- Houses the last gear stage of a robot's wheel drive, in grease, and carries the wheel's outer bearing.
- Datum: the joint face with the lid, on the axle's axis.
- Gear: module 2, 39 teeth, from 2 to 20 mm outboard. Pinion: 21 teeth, 60 mm to one side, reaching 25 mm with its screw.
- Bearing 6004 (42 × 12) from 24 to 36 mm. Seal 20 × 35 × 10 from 38 to 48 mm.
- Lid: four M5 screws on a 78 mm square, and 4 mm dowels at (-25, -44) and (60, 33).
- Frame plate: 4.76 mm thick, its face 44 mm outboard, with a 46 mm bore and four holes for M8 on the same square.
- The bearing carries up to 1.5 kN.
- 40 a year.

Forty a year does not repay a casting pattern, so the case is milled from 6061 plate. The gear room, bearing seat and dowel holes are cut in one set-up, which keeps the gears' centres true. The other side takes a second.

The rooms are 90 and 50 mm across, leaving 4 mm round the gear's teeth and 2 mm round the pinion's. The wall is 7 mm at the flats and 11 mm round the pinion. The outline follows the bolts and the pinion, joined by tangents. A 2 mm web with a 32 mm bore parts bearing from seal.

A 45.8 mm spigot, 4 mm high, centres the case in the frame plate and gives the seal its depth. M5 threads from one face and M8 from the other share four axes, with almost 9 mm of metal between the drilled ends. At 1.5 kN the seat sees 1,500/(42 × 12) = 3 MPa.

The model, in build123d:

```python
"""Gear case. The gears run in grease; the lid goes on with flange sealant."""

import math
from build123d import *

PITCH = {2.5: 0.45, 3: 0.5, 4: 0.7, 5: 0.8, 6: 1, 8: 1.25}
LEAD_IN = 0.5
SIDES = (-1, 1)
MODULE = 2
GEAR_TEETH = 39
PINION_TEETH = 21
CENTRES = MODULE * (GEAR_TEETH + PINION_TEETH) / 2
CASE_T = 44
SPIGOT_D = 45.8
SPIGOT_H = 4
CASE_BOLTS, CASE_CORNER, CASE_NOSE = 78, 13, 36  # bolt square and outline radii
GEAR_ROOM, PINION_ROOM = (90, 24), (50, 28)  # diameter, depth
BEARING_OD = 42
BEARING_W = 12
SEAL_OD = 35
SEAL_W = 10
SHOULDER_D = 32
DOWELS, DOWEL_D, DOWEL_DEPTH, DOWEL_PRESS = ((-25, -44), (CENTRES, 33)), 4, 8, 0.02
LID_THREAD = 12
BOLT_THREAD = 17
FLIP = Rot(180, 0, 0)
UNDER = (Align.CENTER, Align.CENTER, Align.MAX)


def corners(width, length, z=0):
    return [Pos(i * width / 2, j * length / 2, z) for i in SIDES for j in SIDES]


def holes(places, diameter, depth):
    with Locations(*places):
        Hole(diameter / 2, depth)


def tapped(places, size, depth):
    """Blind threads, drilled three pitches deeper."""
    holes(places, size, depth)
    holes(places, round(size - PITCH[size] + 0.01, 1), depth + 3 * PITCH[size])


def lead_in(place, diameter):
    """Chamfers the mouth of a bore that runs down from place."""
    with Locations(place):
        Cone(diameter / 2 - LEAD_IN, diameter / 2 + LEAD_IN, 2 * LEAD_IN, align=UNDER, mode=Mode.SUBTRACT)


def outline(points, plane=Plane.XY, radius=0):
    with BuildSketch(plane) as sketch:
        Polygon(*points, align=None)
        if radius:
            fillet(sketch.vertices(), radius)
    return sketch.sketch


def turn(profile, mode=Mode.ADD):
    """Revolves (radius, z) points about z."""
    revolve(outline(profile, Plane.XZ), Axis.Z, mode=mode)


def case_outline():
    """Four corners round the bolts and a nose round the pinion, joined by tangents."""
    half = CASE_BOLTS / 2
    lean = math.degrees(math.atan2(CENTRES - half, half) + math.asin((CASE_NOSE - CASE_CORNER) / math.hypot(CENTRES - half, half)))
    rounds = [((-half, half), CASE_CORNER, 90, 180), ((-half, -half), CASE_CORNER, 180, 270), ((half, -half), CASE_CORNER, 270, 360 - lean),
              ((CENTRES, 0), CASE_NOSE, -lean, lean), ((half, half), CASE_CORNER, lean, 90)]
    with BuildSketch() as sketch:
        with BuildLine():
            arcs = [CenterArc(centre, radius, start, end - start) for centre, radius, start, end in rounds]
            for one, following in zip(arcs, arcs[1:] + arcs[:1]):
                Line(one @ 1, following @ 0)
        make_face()
    return sketch.sketch


top = CASE_T + SPIGOT_H
with BuildPart() as case:
    extrude(case_outline(), amount=CASE_T)
    turn([(0, CASE_T), (SPIGOT_D / 2, CASE_T), (SPIGOT_D / 2, top - LEAD_IN), (SPIGOT_D / 2 - LEAD_IN, top), (0, top)])
    holes([Pos()], *GEAR_ROOM)
    holes([Pos(CENTRES, 0)], *PINION_ROOM)
    holes([Pos()], BEARING_OD, GEAR_ROOM[1] + BEARING_W)
    holes([Pos()], SHOULDER_D, top)
    holes([Pos(0, 0, top)], SEAL_OD, SEAL_W)
    lead_in(Pos(0, 0, GEAR_ROOM[1]) * FLIP, BEARING_OD)
    lead_in(Pos(0, 0, top), SEAL_OD)
    tapped(corners(CASE_BOLTS, CASE_BOLTS), 5, LID_THREAD)
    tapped(corners(CASE_BOLTS, CASE_BOLTS, CASE_T), 8, BOLT_THREAD)
    holes([Pos(*p) for p in DOWELS], DOWEL_D - DOWEL_PRESS, DOWEL_DEPTH)
    holes([Pos(*p) for p in DOWELS], DOWEL_D - 0.2, DOWEL_DEPTH + 1)

result = case.part
```
